Bright trim lines run along a van's sides and have to continue across its fixed left window; this part is the middle one of five, bonded to the outside of the glass. Its centre lies 1,342 mm above the road, in line with 20 mm high strips on the body at both ends, and the glass is straight along the van. The window's arch closes in toward the top, its edges leaning 21.3°, and at 1,352 mm height it is 2,485 mm wide at the glass; washing brushes and hands pull at the strip, temperatures span −20 to +40 °C, and 200 are needed a year.

Straight glass allows a straight strip, so it is simply sawn from an extruded section in aluminium 6063-T6 and anodised to stay bright.

The section is 20 mm high where it meets the glass, to match its neighbours, and stands 8 mm proud. Its two flanks slope in by 4 mm each over that depth, down to a 12 mm face, which lets brushes slide over.

The length is 2,478 mm. The arch is tightest at the strip's upper edge, and there 3 mm stay free at each end. A 40 °C rise lengthens the strip by 23 × 10⁻⁶ × 2,478 × 40 = 2.3 mm, or just over 1 mm an end, so it never touches the arch. The ends are cut square; at the lower edge the gap grows to about 11 mm, which I accept for one plain saw cut.

CAD program (build123d, mm):

```python
"""Window strip c, drawn along x from its rear end; its back, which meets the glass, lies on y = 0 with its mid height at z = 0, and it stands out toward -y."""

import math
from collections import namedtuple
from build123d import *

HALF_W, PLAN_R = 1085, 65000  # half width at the hip; the sides are one long arc in plan
HIP_Z, HIP_R, BELT_Z, SHOULDER_R = 900, 12000, 1500, 4500  # the side's section: two arcs
SKIN_Z = 400
ARCH_Y = 1065
ARCH_FOOT = 1652
ARCH_LEAN = 21.3
ARCH_DRAFT = 35
RECESS, WINDOW_OUT = 78, 15  # the sliding door on the van's right side lies this far behind the hip; the left window stands a little further out
ROWS, ROW_H = [1196 + 73 * k for k in range(5)], 20  # strips and light bars


def sin(a):
    return math.sin(math.radians(a))


def cos(a):
    return math.cos(math.radians(a))


def tan(a):
    return math.tan(math.radians(a))


def polar(centre, r, a):
    return centre[0] + r * cos(a), centre[1] + r * sin(a)


def flank(z, inset=0, x=0):
    """Half width of the body at height z and station x, inset under the paint."""
    knee = math.asin((BELT_Z - HIP_Z) / HIP_R)
    if z <= BELT_Z - inset * math.sin(knee):
        y = HALF_W - HIP_R + math.sqrt((HIP_R - inset) ** 2 - (z - HIP_Z) ** 2)
    else:
        cy, cz = polar((HALF_W - HIP_R, HIP_Z), HIP_R - SHOULDER_R, math.degrees(knee))
        y = cy + math.sqrt((SHOULDER_R - inset) ** 2 - (z - cz) ** 2)
    return HALF_W - PLAN_R + math.sqrt((y + PLAN_R - HALF_W) ** 2 - x * x)


def arch(z, y=ARCH_Y):
    """Half width of the window's arch on its straight legs, at the depth y."""
    return ARCH_FOOT - (z - SKIN_Z) * tan(ARCH_LEAN) - (ARCH_Y - y) * tan(ARCH_DRAFT) / cos(ARCH_LEAN)


Cut = namedtuple("Cut", "section length start end holes", defaults=(0, 0, ()))  # along x; start and end are mitres
PITCH = {3: 0.5, 4: 0.7, 5: 0.8, 6: 1, 8: 1.25, 10: 1.5, 12: 1.75, 16: 2}
X = Vector(1, 0, 0)


def shaped(*outline):
    return {"type": "polygon", "outline": [list(p) for p in outline]}


def profile(section, plane=Plane.YZ):
    with BuildSketch(plane) as sketch:
        if section["type"] == "polygon":
            Polygon(*map(tuple, section["outline"]), align=None)
        elif section["type"] == "rect":
            Rectangle(section["w"], section["h"])
        elif section["type"] == "round":
            Circle(section["d"] / 2)
        else:
            w, h, wall, r = (section[k] for k in ("w", "h", "wall", "r"))
            RectangleRounded(w, h, r)
            RectangleRounded(w - 2 * wall, h - 2 * wall, r - wall, mode=Mode.SUBTRACT)
    return sketch.sketch


def rod(d, at, along, length):
    return Solid.make_cylinder(d / 2, length, Plane(at, z_dir=along))


def drilled(holes):
    """What the holes take away; a blind thread's core hole runs three pitches deeper."""
    return [rod(h.d, h.at, h.along, h.depth) for h in holes] + [rod(h.d - PITCH[h.d], h.at, h.along, h.depth + 3 * PITCH[h.d]) for h in holes if h.kind == "blind"] + [
        Solid.make_cone(h.sink / 2, 0, h.sink / 2, Plane(h.at, z_dir=h.along)) for h in holes if h.sink]


STRIP_BAR = shaped((0, -ROW_H / 2), (0, ROW_H / 2), (-8, ROW_H / 2 - 4), (-8, 4 - ROW_H / 2))


def window_strip(z):
    return Cut(STRIP_BAR, 2 * round(arch(z + ROW_H / 2, flank(z, RECESS) + WINDOW_OUT) - 3))


cut = window_strip(ROWS[2])

with BuildPart() as part:
    extrude(profile(cut.section, Plane.YZ.offset(-200)), cut.length + 400, dir=X)
    split(bisect_by=Plane((0, 0, 0), z_dir=(1, -tan(cut.start), 0)))
    split(bisect_by=Plane((cut.length, 0, 0), z_dir=(-1, tan(cut.end), 0)))
    for hole in drilled(cut.holes):
        add(hole, mode=Mode.SUBTRACT)

result = part.part
```
